The owner sets a robotic mower's cutting height with this dial, in nine steps over 300 degrees, against a torque of about 0.3 N m. It sits on an 11 mm spindle with two flats 8.5 mm apart, which ends 7 mm above the deck and takes a 3.5 mm screw from above. A sprung 5 mm ball pushes up with 9 N from the deck, 25 mm ahead of the axis; two posts 6 mm high, between 14 and 22 mm from the axis, end the turn; the scale's marks start at a 30 mm radius. A lid 25 mm above the deck covers it, but rain and sun get in when it is open. 30,000 a year.

ASA keeps its colour in the sun and moulds with a good surface. The dial is 56 mm across, so its rim lies over the ball, and it stays just inside the scale.

Nine V-notches in the underside of the rim, 37.5 degrees apart, are the steps. The rim is 3.8 mm thick there to give the ball a track. A notch 5 mm wide and 2.5 mm deep has 45 degree flanks, so the ball holds with about 9 N × 25 mm = 0.2 N m. The seated ball reaches a 27.3 mm radius at the rim's underside, and would catch on the outer end of a notch that stopped at 27 mm before it lay on both flanks. So the notches run out through the rim's outer face. The front one also cuts under the nose, and leaves it 4.5 mm high in the middle.

A rib under the top meets the two posts, and the hub's socket takes the flats over 6 mm. The screw clamps through the 3 mm left above.

Wet fingers need something to push: three bars 6 mm high stand on top. The front one points at the scale, with a small nose on the rim. The whole is 15 mm high, and clears the lid.

The part in CadQuery (millimetres):

```python
"""Dial. z = 0 is the rim's underside, 1 mm above the deck; -y is the front. DIAL_Z and CAM_TOP count from the floor, where the deck lies at 196."""

import math
import cadquery as cq

DRAFT, RIB_DRAFT = 1.0, 0.6  # degrees
CAM_NECK = 11
CAM_FLATS = 8.5
CAM_TOP = 203
DIAL_R, DIAL_Z, DIAL_HEIGHT, DIAL_WALL, DIAL_TURN, STEPS = 28, 197, 9, 3.8, 150, 9
DETENT_R = 25
DETENT_NOTCH = 5


def lean(height, degrees=DRAFT):
    return height * math.tan(math.radians(degrees))


def peg(d, root, tip, draft=RIB_DRAFT):
    """A boss or a core pin on the z axis: d across at z = root, and narrowing to z = tip."""
    r, high = d / 2, abs(tip - root)
    cone = cq.Solid.makeCone(r, r - lean(high, draft), high, cq.Vector(0, 0, root), cq.Vector(0, 0, math.copysign(1, tip - root)))
    return cq.Workplane(obj=cone)


def dial_steps():
    return [2 * DIAL_TURN * k / (STEPS - 1) - DIAL_TURN - 90 for k in range(STEPS)]


top, socket = DIAL_HEIGHT, CAM_TOP - DIAL_Z

dial = peg(2 * DIAL_R, 0, top, 2).faces(">Z").edges().chamfer(1)
dial = dial.cut(peg(2 * (DIAL_R - DIAL_WALL), 0, top - 2.5, 2))

# hub, and the rib that meets the stops
rib = cq.Workplane("XY", origin=(0, -16, top - 1)).rect(2.6, 19).extrude(0.5 - (top - 1), taper=DRAFT)
dial = dial.union(peg(16, top - 1, 0)).union(rib)

# grips; the front one points at the scale
grip = (
    cq.Workplane("XY", origin=(16, 0, top))
    .placeSketch(cq.Sketch().rect(20, 3.4).vertices().fillet(1.2))
    .extrude(6, taper=2)
)
for a in (-90, 30, 150):
    dial = dial.union(grip.rotate((0, 0, 0), (0, 0, 1), a))

nose = (
    cq.Workplane("XY")
    .polyline([(-2.5, 0.5 - DIAL_R), (0, -1.5 - DIAL_R), (2.5, 0.5 - DIAL_R)])
    .close()
    .extrude(top - 2, taper=DRAFT)
)
dial = dial.union(nose)

flats = cq.Workplane("XY").rect(CAM_FLATS + 0.25, 14).extrude(socket, taper=RIB_DRAFT)
dial = dial.cut(peg(CAM_NECK, 0, socket).intersect(flats))
dial = dial.cut(cq.Workplane("XY", origin=(0, 0, socket)).circle(3.9 / 2).extrude(top - socket))

# out through rim and nose, so that the ball meets only the flanks
notch = (
    cq.Workplane("YZ", origin=(DETENT_R - 3, 0, 0))
    .polyline([(-DETENT_NOTCH / 2, 0), (DETENT_NOTCH / 2, 0), (0, DETENT_NOTCH / 2)])
    .close()
    .extrude(8)
)
for a in dial_steps():
    dial = dial.cut(notch.rotate((0, 0, 0), (0, 0, 1), a))

result = dial
```
